On top of a drone's metal cargo hook sits a wireless charging coil with a radio aerial, and this cap covers them. The hook's top is 84 x 64 mm and falls 3° from its middle line to its front and back edges, with M3 threads at x ±26, y ±24 from its centre, where a 3 mm line comes out. The coil is 58 mm across, 46 mm inside and 3 mm thick, and its charger waits in a rubber dock just above. When the hook is wound in, the cap must also press a 3 mm switch plunger at x -18, 7 mm behind the dock's centre. The hook may arrive up to 22 mm ahead of or behind that centre, and turned any way, since it hangs on one line. The dock's rubber stays 8 mm above the hook's top. It meets rain and light bumps. 2,000 are needed a year.

Charge and radio have to pass through the cap, so it cannot be metal. PA6-GF30 lets both through and stands the bumps, and at this volume it is moulded.

The switch settles the depth. With the hook square to the dock, the plunger can land up to 22 + 7 = 29 mm behind the cap's middle, and the cap reaches 35 mm. The top is flat along that whole track; the screws' wells and the 9 mm hole for the line lie beside it. With the hook turned, the plunger can land √(18² + 29²) = 34.1 mm from the middle, and the top's nearest edge is at 34.8 mm. The cap still presses it, but the plunger's middle is then only 0.7 mm inside the edge and its outer side hangs 0.8 mm over it, so the depth must not shrink. Over a well the plunger meets a screw's head, 0.4 mm lower.

The top is 2.2 mm thick, so that the coil, fixed to its underside, lies close to the charger. Under it are 5.6 mm of room for the 3 mm coil and its lead. Four posts stand on the hook just outside the coil, and the M3 screws' heads are sunk 3.4 mm, so that nothing scrapes the dock.

The cap is 96 x 70 x 11 mm. Its rim ends 3.2 mm below the hook's middle line, which leaves 1.5 mm of overlap at the lower front and back edges, and sheds rain.

The model, in build123d:

```python
"""Hook cap, upright. z = 0 is the rim's lower edge; the middle line of the hook's top lies at z = 3.2."""

import math
from build123d import *

DRAFT = 1
CLEAR = {3: 3.4, 4: 4.5, 5: 5.5, 6: 6.6, 8: 8.5}
HOUSING = [(-58, 200, 36), (150, 200, 92), (150, 400, 70), (-58, 400, 24)]
DOCK = (68, 90, 8)
HOOK = [(-32, 97, 6), (20, 97, 16), (42, 140, 6), (42, 184, 6), (-42, 184, 6), (-42, 140, 6)]
HOOK_HALF = 32
HOOK_CAP = (96, 70, 11)
HOOK_CAP_WALL = 2.2
HOOK_CAP_SCREWS = (26, 24)
HOOK_CAP_WELL = 3.4


def tan(degrees):
    return math.tan(math.radians(degrees))


def four(x, y):
    return [(x, y), (-x, y), (-x, -y), (x, -y)]


def rect(w, h, x=0, y=0):
    return [(x + u, y + v) for u, v in four(w / 2, h / 2)]


def corners(points, r=0):
    """Each corner of an outline, anticlockwise: its point, radius, and the ways in and out."""
    spots = [(Vector(p[0], p[1]), p[2] if len(p) > 2 else r) for p in points]
    if sum(a.cross(b).Z for (a, _), (b, _) in zip(spots, spots[1:] + spots[:1])) < 0:
        spots.reverse()
    return [(b, radius, (b - a).normalized(), (c - b).normalized()) for (a, _), (b, radius), (c, _) in zip(spots[-1:] + spots, spots, spots[1:] + spots[:1])]


def inset(points, by, r=0):
    out = []
    for p, radius, u, v in corners(points, r):
        q = p + Vector(-u.Y - v.Y, u.X + v.X) * (by / (1 + u.dot(v)))
        out.append((q.X, q.Y, radius and max(radius - math.copysign(1, u.cross(v).Z) * by, 0.3)))
    return out


def sketch(points, r=0, z=0):
    """A polygon with rounded corners, at height z."""
    arcs = []
    for p, radius, u, v in corners(points, r):
        half, p = math.radians(u.get_angle(v)) / 2, p + Vector(0, 0, z)
        back = radius * math.tan(half)
        arcs.append((p - u * back, p + (v - u).normalized() * (radius / math.cos(half) - radius), p + v * back) if radius else (p, None, p))
    edges = []
    for (a, m, b), (c, _, _) in zip(arcs, arcs[1:] + arcs[:1]):
        edges += [Edge.make_three_point_arc(a, m, b)] if m is not None else []
        edges += [Edge.make_line(b, c)] if (c - b).length > 1e-6 else []
    return Face(Wire(edges))


def lofted(*faces, ruled=True):
    with BuildPart() as p:
        loft(list(faces), ruled=ruled)
    return p.part.solid()


def prism(points, z0, z1, r=0, draft=0):
    """An outline extruded from z0 to z1, narrowing by the draft."""
    if draft:
        return lofted(sketch(points, r, z0), sketch(inset(points, abs(z1 - z0) * tan(draft), r), 0, z1))
    with BuildPart() as p:
        extrude(sketch(points, r, min(z0, z1)), abs(z1 - z0), dir=(0, 0, 1))
    return p.part.solid()


def parted(points, z0, mid, z1, r=0, draft=DRAFT):
    """An outline extruded both ways from a parting plane, with draft."""
    return lofted(*(sketch(inset(points, abs(z - mid) * tan(draft), r), 0, z) for z in (z0, mid, z1)))


def turned(profile, x=0, y=0):
    """A profile of (radius, z) revolved about an upright axis."""
    with BuildPart() as p:
        revolve(Plane.XZ * sketch(profile), Axis.Z)
    return Pos(x, y) * p.part.solid()


def rod(d, z0, z1, x=0, y=0, draft=0):
    if draft:
        return turned([(0, z0), (d / 2, z0), (d / 2 - abs(z1 - z0) * tan(draft), z1), (0, z1)], x, y)
    return Solid.make_cylinder(d / 2, abs(z1 - z0), Plane((x, y, min(z0, z1))))


def cored(d, narrow, wide, x=0, y=0):
    """What a core pin leaves: a hole of d at its narrow end."""
    return rod(d, narrow, wide, x, y, -0.7)


def join(*solids):
    add(list(solids))


def cut(*solids):
    add(list(solids), mode=Mode.SUBTRACT)


def facing(origin, way, x=None):
    return Plane(origin, x_dir=x, z_dir=way).location


ALONG_Y = facing((0, 0, 0), (0, -1, 0), (1, 0, 0))  # outlines in x and z
FLOOR_Z = HOUSING[0][1]
DOCK_Z = FLOOR_Z - DOCK[2]
HOOK_CAP_Z = DOCK_Z - 0.2 - HOOK_CAP[2]


def hook_cap_room():
    w, d, h = HOOK_CAP
    return prism(inset(rect(w, d), HOOK_CAP_WALL, 6), 0, h - HOOK_CAP_WALL, 0, DRAFT)


def hook_cap_wells():
    return [rod(6.4, HOOK_CAP[2], HOOK_CAP[2] - HOOK_CAP_WELL, x, y, 2) for x, y in four(*HOOK_CAP_SCREWS)]


w, d, h = HOOK_CAP
with BuildPart() as p:
    add(prism(rect(w, d), 0, h, 6, DRAFT))
    cut(hook_cap_room())
    join(*(rod(10.4, h - 1, 1, x, y, DRAFT) for x, y in four(*HOOK_CAP_SCREWS)))
    cut(Pos(0, 0, -HOOK_CAP_Z) * ALONG_Y * parted(HOOK, -HOOK_HALF, 0, HOOK_HALF, 0, 3), rod(9, h - HOOK_CAP_WALL, h))
    cut(*hook_cap_wells(), *(cored(CLEAR[3], h - HOOK_CAP_WELL, 0, x, y) for x, y in four(*HOOK_CAP_SCREWS)))

result = p.part
```
